- Carries a robot's base and shoulder drives at right angles, and their electronics.
- Datum: the point where the axes cross. The shoulder drive's face is at y = -75 mm, the base drive's at z = -124 mm.
- Each drive: 93 mm bore, twelve M4 screws on 102 mm reaching 9 mm into the housing, one 3 mm dowel. It extends 77.5 mm behind its face. The visible ring at each seam is 116 mm across.
- An oval cover, 122.6 × 146.4 mm with three M3 screws, closes the back. Its plane crosses the shoulder axis at y = 33 mm, tilted 33° upward.
- Under it lies a circuit board on four M3 screws at (±20, ±30) mm. Two areas of 24 × 9 mm, 35.5 mm either side of centre, need cooling. Leads and tall parts need a 58 mm opening.
- Peak torque 204 N m at either drive.
- IP54. 600 a year.

Two bores at right angles with a hollow between them call for a cored casting: A356 in sand, 5 mm walls, milled on the two drive faces and the cover face. Barrel and leg start at 116 mm to meet the seam rings, and an 18 mm fillet blends them where the load turns the corner.

At each drive the wall thickens inward to a collar 14 mm deep. It holds 11 mm of M4 thread and the tap drill's 2 mm run-out. At 204 N m the joint must hold 204 / 0.051 / 12 = 333 N sideways at each screw. Friction does that: 3 kN of clamping force at 0.15 gives 450 N.

Under the cover I leave a 7 mm bulkhead across the opening. It carries the board, stiffens the open end and takes the heat: two bosses, 2.25 mm high, come up under the hot areas. Its 58 mm window is milled, because a cast edge would wander into the room for the tall parts.

The part in build123d (millimetres):

```python
"""Shoulder housing. One casting carries two drives at right angles."""

import math
from dataclasses import dataclass
from functools import cache
from build123d import *

SLIP = 0.03  # added to the dowel holes
LEAD = 0.5  # lead-in chamfers
STOCK = 2  # left on the castings for machining
PITCHES = {2: 0.4, 2.5: 0.45, 3: 0.5, 4: 0.7, 5: 0.8, 6: 1.0, 8: 1.25}
FLANGE = 4  # of the motor housing
SEAL_WIDTH = 4
WINDING_GAP = 1.5
PLATE, PLATE_RIM = 11, 2
BRAKE_HEIGHT = 15
BRAKE_HUB = 6
CLIP_PLAY = 0.1
MOTOR_RING, OUTPUT_RING, READER_BOARD, RING_GAP = 1.5, 4, 1.6, 0.5
HUB = 3
HUB_BOSS = 12
CLIP_ROOM = 2.5
TUBE_BEARING = 4
WEB = 7  # of each link, under the output screws
GAP = 0.5
JOINT_SCREWS = 12
DOWEL = 3
DOWEL_DEPTH = 7
DOWEL_ANGLE = 15
GROMMET_WALL = 2
GROMMET_RIM = 1.2


@dataclass(frozen=True)
class Drive:
    name: str
    size: int  # of the strain wave gear
    gear_d: float  # outer ring of the crossed roller bearing
    gear_h: float
    outer_h: float
    race_d: float
    screw_circle: float
    screw: int
    screw_length: int
    out_d: float  # circular spline
    out_circle: float
    teeth_d: float
    wave_h: float
    ring_d: float  # the bright ring at the seam
    ring_h: float
    motor_d: float
    stack: float
    winding: float  # overhang at each end
    gap_d: float
    rotor_bore: float
    sleeve_d: float
    journal: float
    clip_groove: float
    clip_t: float
    clip_lug: float
    clip_b: float
    clip_gap: float
    shaft_bore: float
    lead_d: float  # the motor's three leads together
    brake_d: float
    waves: int  # of the preload washer

    bearing_d = property(lambda d: d.journal + 12)
    key_d = property(lambda d: d.journal - 2)  # the two seats with flats
    key_flats = property(lambda d: d.journal - 4.4)
    end_d = property(lambda d: d.journal - 5)
    hub_d = property(lambda d: d.out_d + 4)
    boss_d = property(lambda d: d.end_d + 16)
    brake_circle = property(lambda d: d.brake_d - 7)
    guide_d = property(lambda d: d.brake_d + 4)
    reader_d = property(lambda d: d.brake_d - 16)
    lead_radius = property(lambda d: d.motor_d / 2 - 3)
    stack_front = property(lambda d: -FLANGE - WINDING_GAP - d.winding)
    stack_back = property(lambda d: d.stack_front - d.stack)
    plate_front = property(lambda d: d.stack_back - d.winding - WINDING_GAP)
    plate_back = property(lambda d: d.plate_front - PLATE)
    sleeve_back = property(lambda d: d.plate_back + PLATE_RIM)
    radial_z = property(lambda d: (d.plate_front + d.sleeve_back) / 2)
    brake_back = property(lambda d: d.plate_back - BRAKE_HEIGHT)
    clip_width = property(lambda d: d.clip_t + CLIP_PLAY)
    brake_clip = property(lambda d: d.plate_back - BRAKE_HUB)
    shaft_back = property(lambda d: d.brake_back - MOTOR_RING)
    ring_front = property(lambda d: d.shaft_back - 2 * RING_GAP)
    reader_front = property(lambda d: d.ring_front - OUTPUT_RING - RING_GAP)
    reader_back = property(lambda d: d.reader_front - READER_BOARD)
    guide_back = property(lambda d: d.reader_back - TUBE_BEARING)
    grommet_front = property(lambda d: d.guide_back - GROMMET_RIM - RING_GAP)
    grommet_back = property(lambda d: d.grommet_front - GROMMET_WALL)
    wave_front = property(lambda d: d.gear_h - 0.5)
    seal_front = property(lambda d: d.gear_h + CLIP_ROOM + SEAL_WIDTH)
    boss_front = property(lambda d: d.gear_h + HUB_BOSS)
    skirt_z = property(lambda d: d.ring_h - FLANGE + GAP)  # where the next link begins
    pocket_z = property(lambda d: d.outer_h + d.screw + 1.5)
    web_z = property(lambda d: d.gear_h + HUB)
    web_top = property(lambda d: d.web_z + WEB)


LARGE = Drive("Shoulder", size=25, gear_d=110, gear_h=34, outer_h=22, race_d=92, screw_circle=102, screw=4, screw_length=35,
              out_d=85, out_circle=77, teeth_d=63.5, wave_h=10, ring_d=116, ring_h=18.5,
              motor_d=85, stack=20, winding=5.5, gap_d=63, rotor_bore=51, sleeve_d=93,
              journal=35, clip_groove=28.6, clip_t=1.5, clip_lug=5, clip_b=3.5, clip_gap=4.2, shaft_bore=24, lead_d=4.7, brake_d=72, waves=5)
WALL = 5
BARREL_TAPER = 2
COVER_SLANT = 33
COLLAR = 14  # takes the reducer's screws
BULKHEAD, WINDOW = 7, 58  # under the cover: carries and cools the drive board
WELL_INSET = 6.5
WELL_ANGLES, HATCH_ANGLES = (12, 168, 270), (0, 90, 180, 270)


@dataclass(frozen=True)
class Module:
    drive: Drive
    pitch: float  # centre to the two machined faces
    roll: float
    back: float  # centre to the cover's plane, along the barrel
    blend: float
    dome: float  # height and edge radius of the cover
    dome_edge: float
    cap_d: float  # black cap on the link that this module's pitch axis drives
    cap_y: float


SHOULDER = Module(LARGE, pitch=75, roll=124, back=33, blend=18, dome=32, dome_edge=16, cap_d=106, cap_y=140)
PAD_BOSS = 2.25
DRIVE_BOARD_HOLES = [(x, y) for x in (-20, 20) for y in (-30, 30)]
PAD_SIZE, PAD_Y = (24, 9), 35.5
UP = (Align.CENTER, Align.CENTER, Align.MIN)
DOWN = (Align.CENTER, Align.CENTER, Align.MAX)


def outline(*corners):
    """Half section in the XZ plane through corners (radius, z) or (radius, z, chamfer)."""
    points = []
    for before, corner, after in zip(corners[-1:] + corners[:-1], corners, corners[1:] + corners[:1]):
        here = Vector(*corner[:2])
        points += [here + (Vector(*other[:2]) - here).normalized() * corner[2] for other in (before, after)] if len(corner) > 2 else [here]
    return Plane.XZ * Face(Wire.make_polygon(points))


def polar(radius, angle):
    return radius * math.cos(math.radians(angle)), radius * math.sin(math.radians(angle))


def around(circle, count, z=0, start=0, flip=False):
    """Places on a pitch circle, facing +z (or -z)."""
    return [Rot(0, 0, start + k * 360 / count) * Pos(circle / 2, 0, z) * Rot(180 * flip, 0, 0) for k in range(count)]


def drill(places, diameter, depth):
    with Locations(*places):
        Cylinder(diameter / 2, depth, align=DOWN, mode=Mode.SUBTRACT)


def tap(places, size, depth):
    """Blind threads, with the tap drill three pitches deeper."""
    drill(places, size - PITCHES[size], depth + 3 * PITCHES[size])
    drill(places, size, depth)


def roll_seat(m):
    return Pos(0, 0, -m.roll - FLANGE) * Rot(180, 0, 0)


def pitch_seat(m):
    return Pos(0, -m.pitch - FLANGE, 0) * Rot(90, 0, 0)


def barrel_radius(m, y):
    return m.drive.ring_d / 2 + (y + m.pitch) * math.tan(math.radians(BARREL_TAPER))


def cover_rim(m):
    """The slanted face's plane (origin in the middle of its ellipse, +y toward the leg) and its two half axes."""
    cos, sin = polar(1, COVER_SLANT)
    taper, radius = math.tan(math.radians(BARREL_TAPER)), barrel_radius(m, m.back)
    low, high = radius / (cos - taper * sin), radius / (cos + taper * sin)
    plane = Plane((0, m.back, 0), x_dir=(1, 0, 0), z_dir=(0, cos, sin))
    return plane.location * Pos(0, (low - high) / 2, 0), radius, (low + high) / 2


@cache
def module_body(m, wall=0):
    """Barrel and leg blended into each other, with their ends left long; with a wall, the room inside."""
    front, rear = -m.pitch - 25, m.back + 70
    with BuildPart() as body:
        with Locations(Pos(0, front, 0) * Rot(-90, 0, 0) * Rot(0, 0, -90)):
            Cone(barrel_radius(m, front) - wall, barrel_radius(m, rear) - wall, rear - front, align=UP)
        with Locations(Rot(0, 0, 90)):
            Cylinder(m.drive.ring_d / 2 - wall, m.roll + 25, align=DOWN)
        fillet(body.edges().filter_by(GeomType.CIRCLE, reverse=True).filter_by(GeomType.LINE, reverse=True), m.blend + wall)
    return body.part


@cache
def module_room(m):
    """What the core leaves: the room, narrowed by a collar at each drive, and the window in the bulkhead."""
    d, rim = m.drive, cover_rim(m)[0]
    bore, wide = d.sleeve_d / 2 - STOCK, d.ring_d / 2 - 1
    with BuildPart() as collar:
        revolve(outline((bore, 40), (wide + 12, 40), (wide + 12, -FLANGE - 2), (wide, -FLANGE - 4),
                        (wide, -FLANGE - COLLAR - (wide - bore)), (bore, -FLANGE - COLLAR)), Axis.Z)
    with BuildPart() as room:
        add(module_body(m, WALL))
        split(bisect_by=Plane(rim).offset(-BULKHEAD), keep=Keep.BOTTOM)
        with Locations(roll_seat(m), pitch_seat(m)):
            add(collar.part, mode=Mode.SUBTRACT)
        with Locations(rim * Pos(0, 0, -BULKHEAD - 1)):
            Cylinder(WINDOW / 2 - STOCK, BULKHEAD + 25, align=UP)
    return room.part


def pad_seats(z=0):
    return [Pos(0, side * PAD_Y, z) for side in (-1, 1)]


def wells(across, along):
    """Places of the cover screws: three on an oval cover, four on a round one."""
    return [Pos(polar(across - WELL_INSET, a)[0], polar(along - WELL_INSET, a)[1], 0) for a in (HATCH_ANGLES if across == along else WELL_ANGLES)]


def cover_size(m):
    return tuple(round(half - 0.5, 1) for half in cover_rim(m)[1:])


def reducer_thread(d):
    return d.screw_length - d.outer_h - FLANGE + 2


m = SHOULDER

d, rim = m.drive, cover_rim(m)[0]
with BuildPart() as housing:
    add(module_body(m))
    split(bisect_by=Plane(rim), keep=Keep.BOTTOM)
    split(bisect_by=Plane.XZ.offset(m.pitch), keep=Keep.BOTTOM)
    split(bisect_by=Plane.XY.offset(-m.roll), keep=Keep.TOP)
    add(module_room(m), mode=Mode.SUBTRACT)
    for seat in (roll_seat(m), pitch_seat(m)):
        face = seat * Pos(0, 0, -FLANGE)
        bore = outline((0, 0), (d.sleeve_d / 2 + LEAD, 0), (d.sleeve_d / 2, -LEAD), (d.sleeve_d / 2, -COLLAR - 3), (0, -COLLAR - 3))
        revolve(face * bore, Axis.Z.located(face), mode=Mode.SUBTRACT)
        tap([face * at for at in around(d.screw_circle, JOINT_SCREWS)], d.screw, reducer_thread(d))
        drill([face * at for at in around(d.screw_circle, 1, start=DOWEL_ANGLE)], DOWEL + SLIP, DOWEL_DEPTH)
    with Locations(*[rim * at for at in pad_seats()]):
        Box(*PAD_SIZE, PAD_BOSS, align=UP)
    drill([rim], WINDOW, BULKHEAD + 1)  # the board's tall parts hang in it
    tap([rim * at for at in wells(*cover_size(m)) + [Pos(*xy) for xy in DRIVE_BOARD_HOLES]], 3, BULKHEAD + 1)

result = housing.part
```
